Two upright plates carry the robot's fixed front axle ahead of the hull. Sixteen a year.

Take the axle's centre as datum, x forward, z up. The axle is 35 mm across and must neither turn nor slide. The hull's front face is at x = −100. It has 6.6 mm holes, reached from inside, at z = 23, 68, 113 and 158, in one vertical row for each plate.

A 22 mm round tie bar joins the two plates at x = −25, z = 93. Its ends are tapped M8. Outside each plate, a swinging arm's plastic bush runs against the face with a 47 mm flange round the axle, so that face must be flat. The plates' outer faces are 147.4 mm apart and the tie bar is 127.4 mm long.

Worst load: 5 kN at the axle in any direction in the plate's plane, when one track snatches. Mud, water and road salt reach it. The ground is 92 mm below the axle.

The root's middle is 100 mm behind the axle and 95 mm above it. In the worst direction 5 kN has a lever of √(100² + 95²) = 138 mm, and the root sees 690 N·m. That calls for height there, not thickness. The plate is 10 mm 6061, as the tie bar and the outer faces leave, and 175 mm tall at the hull. Bending there is 690,000 / (10 × 175² / 6) = 14 MPa, and the direct pull adds at most 5,000 / (10 × 175) = 3 MPa.

It is laser cut, and the 35 mm bore is then finished to size. Round the bore the plate has a 32 mm radius, so 14.5 mm of metal remains below it. The set screw's thread leaves 4 mm of the width there: 2,500 / (14.5 × 4) = 43 MPa.

Four M6 threads, 17 mm deep, are tapped into the rear edge, so the screws come from inside the hull and no foot is needed.

An M6 thread runs up from the bottom edge into the bore for a set screw that locks the axle. A 9 mm hole takes the tie bar's screw.

The model, in CadQuery:

```python
"""Gusset: x forward, z up; the origin is on the ground, 92 mm below the axle's centre, and midway through the plate's thickness."""

import math
import cadquery as cq


def pitch_radius(teeth):
    return PITCH / 2 / math.sin(math.pi / teeth)


LEAD_IN = 0.5
COARSE = {3: 0.5, 4: 0.7, 5: 0.8, 6: 1.0, 8: 1.25, 10: 1.5, 12: 1.5, 16: 1.5}  # M12 and M16 are the fine threads of cable glands
CLEAR = {3: 3.4, 4: 4.5, 5: 5.5, 6: 6.6, 8: 9, 10: 11}
PITCH = 15.875
LUG_HEIGHT = 10.3
BLOCK_THICK = 16
FRONT_TEETH = 26
AXLE_Z = BLOCK_THICK + LUG_HEIGHT + pitch_radius(FRONT_TEETH)
FRONT_AXLE_D = 35
HULL_FRONT = -100
GUSSET_THICK = 10
GUSSET_SCREWS = (115, 160, 205, 250)
GUSSET_TUBE = (-25, 185)


def tangents(circles):
    """For circles (x, y, r) in anticlockwise order: the angles at which a belt meets and leaves each."""
    leave = [math.atan2(y1 - y0, x1 - x0) - math.acos((r0 - r1) / math.hypot(x1 - x0, y1 - y0)) for (x0, y0, r0), (x1, y1, r1) in zip(circles, circles[1:] + circles[:1])]
    return [(a, a + (b - a) % math.tau) for a, b in zip(leave[-1:] + leave, leave)]


def around(plane, *circles):
    """The outline round circles (x, y, r) in anticlockwise order, from a corner; r = 0 is a corner."""
    outline = cq.Workplane(plane).moveTo(*circles[0][:2])
    for k, ((x, y, r), (a, b)) in enumerate(zip(circles, tangents(circles))):
        here, middle, there = [(x + r * math.cos(t), y + r * math.sin(t)) for t in (a, (a + b) / 2, b)]
        if k:
            outline = outline.lineTo(*here)
        if r:
            outline = outline.threePointArc(middle, there)
    return outline.close()


def make_gusset():
    gusset = around("XZ", (HULL_FRONT, 275, 0), (HULL_FRONT, 100, 0), (0, AXLE_Z, 32), (15, 160, 15)).extrude(GUSSET_THICK / 2, both=True)

    # A bore with a lead-in.
    gusset = gusset.faces("<Y").workplane(origin=(0, 0, 0)).moveTo(0, AXLE_Z).hole(FRONT_AXLE_D)
    gusset = gusset.faces(">Y").edges(cq.selectors.NearestToPointSelector((0, GUSSET_THICK / 2, AXLE_Z))).chamfer(LEAD_IN)

    gusset = gusset.faces("<Y").workplane(origin=(0, 0, 0)).moveTo(*GUSSET_TUBE).hole(CLEAR[8])

    # Blind tapped holes, drilled three pitches deeper.
    gusset = (
        gusset.faces("<X")
        .workplane(origin=(HULL_FRONT, 0, 0))
        .pushPoints([(0, z) for z in GUSSET_SCREWS])
        .cboreHole(6 - COARSE[6], 6, 17, 17 + 3 * COARSE[6])
    )

    # The tapped hole from below, into the axle's bore.
    screw = cq.Workplane("XY", origin=(0, 0, AXLE_Z - 32)).circle(6 / 2).extrude(16)
    return gusset.cut(screw)


result = make_gusset()
```
